- Carries a micro servo's torque to the toothed jaw of a classroom claw: 0.15 N m at stall, over 150° of turn, both ways.
- Datum: the shaft's axis, at the top face of the plate below. A second plate lies 5.4 mm above that face; the pinion must rub on neither.
- Shaft: a spline 4.8 mm across with 21 teeth 0.25 mm deep. It ends 2.0 mm above the datum, with a 0.3 mm chamfer.
- Jaw: a 24-tooth wheel, module 1, 20°, its axis 18.2 mm away. It must turn at half the shaft's speed.
- A fixed M2 screw end stands in the same gap, its axis 8.6 mm from the shaft's.
- Above: a loose washer under a screw with a 3 mm shoulder, which passes down through the pinion to the shaft.
- Pushed on by hand, without glue. Pupils should see the gears work.
- 3,000 a year.

Half speed on a 24-tooth wheel means 12 teeth. They reach 7 mm from the axis and clear the M2 screw by 0.6 mm. Standard centres would be 18 mm; the extra 0.2 gives 0.15 mm of backlash.

Clear acrylic shows the gears at work and is laser-cut without tooling; 5 mm sheet leaves 0.2 mm to each plate, provided that the pinion is pushed down onto a 0.2 mm feeler on the lower one, which is then drawn out; nothing else stops it short of that plate. Sheet sold as 5 mm can be 0.25 mm or more over, which would close the upper gap, so gauge it and use only 4.85 to 5.05 mm. At stall a tooth carries 0.15 / 0.006 = 25 N, about 20 MPa at its root, where acrylic breaks near 70. The gaps have full round roots to keep the notch effect low.

The shaft enters only 1.8 mm, so the bore copies its 21 serrations instead of relying on friction. It is 0.04 mm under size for a push fit, which makes the laser's kerf critical: try the first piece of each run on a servo. The same bore runs through and clears the screw's shoulder. Between bore and tooth roots 2.4 mm of wall remains.

The model, in FreeCAD:

```python
"""Pinion, on the shaft's axis; z = 0 is its underside, 0.2 mm above the top face of the plate below."""

import math
import FreeCAD as App
import Part
from FreeCAD import Vector

SHEET = 5
MODULE = 1
PRESSURE_ANGLE = 20
PINION_TEETH = 12
PINION_R = MODULE * (PINION_TEETH / 2 + 1)
SPLINE_D = 4.8
SPLINE_TEETH = 21
SPLINE_DEPTH = 0.25
SPLINE_LAND = 0.18
SPLINE_GRIP = 0.04  # the pinion's bore is so much under the spline: a push fit, whose serrations carry the torque


def polar(radius, degrees):
    return Vector(radius * math.cos(math.radians(degrees)), radius * math.sin(math.radians(degrees)), 0)


def tooth_gap(teeth):
    """One gap of a wheel, on +x: flanks of two arcs on the involute, and a full round root."""
    pitch_r = MODULE * teeth / 2
    base_r = pitch_r * math.cos(math.radians(PRESSURE_ANGLE))
    root_r, outer_r = pitch_r - 1.25 * MODULE, pitch_r + 1.2 * MODULE

    def involute(r):
        roll = math.acos(min(base_r / r, 1))
        return math.degrees(math.tan(roll) - roll)

    def flank(r, side):
        return polar(r, side * (90 / teeth - involute(pitch_r) + involute(r)))

    foot_r = min(base_r, root_r + 0.55 * MODULE)  # under the base circle the flank runs radially
    root = Part.Arc(flank(foot_r, -1), Vector(root_r, 0, 0), flank(foot_r, 1)).toShape()
    flanks = {}
    for side in (-1, 1):
        edges = []
        if foot_r < base_r:
            edges.append(Part.LineSegment(flank(foot_r, side), flank(base_r, side)).toShape())
        for low, high in ((base_r, pitch_r), (pitch_r, outer_r)):
            edges.append(Part.Arc(flank(low, side), flank((low + high) / 2, side), flank(high, side)).toShape())
        flanks[side] = edges
    tip = Vector(outer_r + MODULE / 2, 0, 0)
    mouth = [
        Part.LineSegment(flank(outer_r, 1), tip).toShape(),
        Part.LineSegment(tip, flank(outer_r, -1)).toShape(),
    ]
    return Part.Face(Part.Wire([root] + flanks[1] + mouth + flanks[-1][::-1]))


def spline_section(diameter):
    """The 21-tooth output spline of a 9 g servo."""
    step, tip_r, root_r = 360 / SPLINE_TEETH, diameter / 2, diameter / 2 - SPLINE_DEPTH
    land = math.degrees(SPLINE_LAND / diameter)
    tooth = [(tip_r, -land), (tip_r, land), (root_r, step / 2 - land), (root_r, step / 2 + land)]
    points = [polar(r, k * step + angle) for k in range(SPLINE_TEETH) for r, angle in tooth]
    return Part.Face(Part.makePolygon(points + points[:1]))


gap = tooth_gap(PINION_TEETH).extrude(Vector(0, 0, SHEET))
bore = spline_section(SPLINE_D - SPLINE_GRIP).extrude(Vector(0, 0, SHEET))
gaps = [gap.rotated(Vector(0, 0, 0), Vector(0, 0, 1), k * 360 / PINION_TEETH) for k in range(PINION_TEETH)]
pinion = Part.makeCylinder(PINION_R, SHEET).cut(gaps)
pinion = pinion.cut(bore)  # serrated

result = pinion
Part.show(result)
```
